A drone propeller has two folding blades, each turning on a 10 mm steel sleeve round an M5 bolt that screws into the hub below, and this part ties the upper ends of both bolts together. The bolts stand 30 mm to either side of the rotor's axis, the sleeves end 14.5 mm above the hub, and a spring washer 20 mm across presses up round each with 45 N. At 4,700 rpm each blade pulls outward with about 2.5 kN, centred 6.5 mm above the hub; 4,000 a year, outdoors and in spray.

Without a tie, each bolt would stand out of the hub as a cantilever with 2.5 kN on it. The tie takes its share by leverage, 6.5/14.5 of the pull or about 1.1 kN, and since the blades pull opposite ways the two shares cancel inside it.

So it is a flat link in plain tension, laser-cut from 3 mm 6061-T6, deburred and anodised. Nothing in it needs bending or machining.

The ends are round eyes 20 mm across, just enough to back the spring washers, with 5.3 mm holes for the bolts. The middle is 24 mm wide with a 12 mm hole, which leaves the smallest section: 12 x 3 = 36 mm². There 1.1 kN makes 31 MPa, a small part of the alloy's yield, and that margin is welcome in a part loaded at every start.

The part in OpenSCAD (millimetres):

```openscad
// Hub cap. Its underside, z = 0, lies on the sleeves' ends, 14.5 mm above the hub.

$fn = 96;

PIVOT_R = 30;
CAP_T = 3;
eps = 0.01;

CENTRE = [[0, 0]];
PIVOTS = [[PIVOT_R, 0], [-PIVOT_R, 0]];

module holes(spots, diameter, start, end) {
    for (spot = spots)
        translate([spot[0], spot[1], start - eps])
            cylinder(d = diameter, h = end - start + 2 * eps);
}

// Two eyes, joined by tangents to a round middle.
module hub_plan(waist) {
    eye = 10;
    hull() {
        circle(waist);
        for (spot = PIVOTS)
            translate(spot)
                circle(eye);
    }
}

difference() {
    linear_extrude(CAP_T)
        hub_plan(12);
    holes(CENTRE, 12, 0, CAP_T);
    holes(PIVOTS, 5.3, 0, CAP_T);
}
```
